On each leg of a gravel rover a motor cable, 4.6 mm thick, comes out of a round port and has to turn into a protective sleeve lying along the leg's face. This part covers the port and guides the cable round.

Datum: the port's centre on the leg's flat face. The port is 13 mm across. The sleeve is 10 mm outside, and its axis runs 7.5 mm above the face. It bows round to a mirrored elbow over a second port, 108 mm along the leg. Two M2.5 threads lie 11 mm either side of the port's centre. Seen looking down on the face, their line is turned 70° anticlockwise from the direction in which the sleeve leaves.

The body passes 31 mm above the face. From 18 mm out along the sleeve, screw heads stand up to 2.2 mm off the face. The sleeve does not move against the leg, but stones and dust hit everything there. Make 20 a year.

A hollow hood with a skewed pair of ears would need several set-ups to mill, and 20 a year do not pay for a mould. Powder-printed PA12 gives it in one piece, tough enough for stones, and it is painted.

The hood is 15 mm wide and high, so it overlaps the 13 mm port by 1 mm on each side and stays well below the body. Walls are 2 mm. It is open toward the leg, and its back is rounded so that the cable turns without an edge. The sleeve enters a 10.3 mm bore, 5.5 mm deep, with 2.35 mm of wall beside it. The hollow over the port is 11 mm wide and 13 mm high: if the bore opened straight into it, the sleeve could slide on over the port and out of the other elbow. So the hollow ends 1.5 mm short of the bore, and an 8 mm hole joins them, which leaves a shoulder for the sleeve and 1.7 mm of room round the cable. The hole's edges are rounded by 0.5 mm. The mirrored elbow needs the same 1.5 mm shoulder and 8 mm hole, which is asked of its designer; a sleeve cut to reach both shoulders then stays in.

The ears are 3 mm thick with 2.9 mm holes, 22 mm apart on the 70° line.

The model, in FreeCAD:

```python
"""Right cable elbow."""

import FreeCAD as App
import Part
from FreeCAD import Vector
from math import cos, radians, sin, sqrt

LOOP_D, LOOP_TURN = 10, 20  # the sleeve that loops from elbow to elbow, and how far the elbows turn toward each other
ELBOW_W = 15
ELBOW_L = 17.5
ELBOW_WALL = 2
ELBOW_SOCKET = 5.5
STOP_T, STOP_HOLE, STOP_ROUND = 1.5, 8, 0.5  # the shoulder that stops the sleeve: its thickness, the cable's hole in it, and the rounding of that hole's edges
ELBOW_SPAN = 22
ELBOW_EAR = 3
CLEAR = {2: 2.4, 2.5: 2.9, 3: 3.4, 4: 4.5, 5: 5.5, 6: 6.6}
NX = Vector(-1, 0, 0)
PZ = Vector(0, 0, 1)


def polar(r, angle):
    return r * cos(radians(angle)), r * sin(radians(angle))


def bolt_circle(pcd, count, z, start=0):
    return [Vector(x, y, z) for x, y in (polar(pcd / 2, start + 360 * k / count) for k in range(count))]


def slot(span, width, height, angle):
    """A slot-shaped plate on the XY plane, turned about Z."""
    a, b = span / 2, width / 2
    wire = Part.Wire([
        Part.LineSegment(Vector(-a, -b, 0), Vector(a, -b, 0)).toShape(),
        Part.Arc(Vector(a, -b, 0), Vector(a + b, 0, 0), Vector(a, b, 0)).toShape(),
        Part.LineSegment(Vector(a, b, 0), Vector(-a, b, 0)).toShape(),
        Part.Arc(Vector(-a, b, 0), Vector(-a - b, 0, 0), Vector(-a, -b, 0)).toShape(),
    ])
    plate = Part.Face(wire).extrude(Vector(0, 0, height))
    return plate.rotated(Vector(0, 0, 0), PZ, angle)


hand = -1

r, floor = ELBOW_W / 2, ELBOW_L - ELBOW_SOCKET - STOP_T


def hood(half, end):
    top = r + half
    bend = top - 2
    a = Vector(-half, -half, 0)
    b = Vector(end, -half, 0)
    c = Vector(end, -half, top)
    d = Vector(-half + bend, -half, top)
    e = Vector(-half, -half, top - bend)
    middle = Vector(-half + bend - bend / sqrt(2), -half, top - bend + bend / sqrt(2))
    wire = Part.Wire([
        Part.LineSegment(a, b).toShape(),
        Part.LineSegment(b, c).toShape(),
        Part.LineSegment(c, d).toShape(),
        Part.Arc(d, middle, e).toShape(),
        Part.LineSegment(e, a).toShape(),
    ])
    body = Part.Face(wire).extrude(Vector(0, 2 * half, 0))
    edges = [edge for edge in body.Edges
             if abs(edge.CenterOfMass.y) > half - 0.1 and edge.CenterOfMass.z > 0.1 and edge.CenterOfMass.x < end - 0.1]
    return body.makeFillet(half - 2.5, edges)


elbow = hood(r, ELBOW_L)
elbow = elbow.fuse(slot(ELBOW_SPAN, 7, ELBOW_EAR, 90 + hand * LOOP_TURN)).removeSplitter()
elbow = elbow.cut(hood(r - ELBOW_WALL, floor))

mouth = Vector(ELBOW_L, 0, r)
elbow = elbow.cut(Part.makeCylinder((LOOP_D + 0.3) / 2, ELBOW_SOCKET, mouth, NX))
elbow = elbow.cut(Part.makeCylinder(STOP_HOLE / 2, ELBOW_L - floor, mouth, NX))
for at in bolt_circle(ELBOW_SPAN, 2, 0, 90 + hand * LOOP_TURN):
    elbow = elbow.cut(Part.makeCylinder(CLEAR[2.5] / 2, ELBOW_EAR, at, PZ))
elbow = elbow.removeSplitter()

elbow = elbow.makeFillet(STOP_ROUND, [edge for edge in elbow.Edges
                                      if isinstance(edge.Curve, Part.Circle) and abs(edge.Curve.Radius - STOP_HOLE / 2) < 1e-3])

result = elbow
Part.show(result)
```
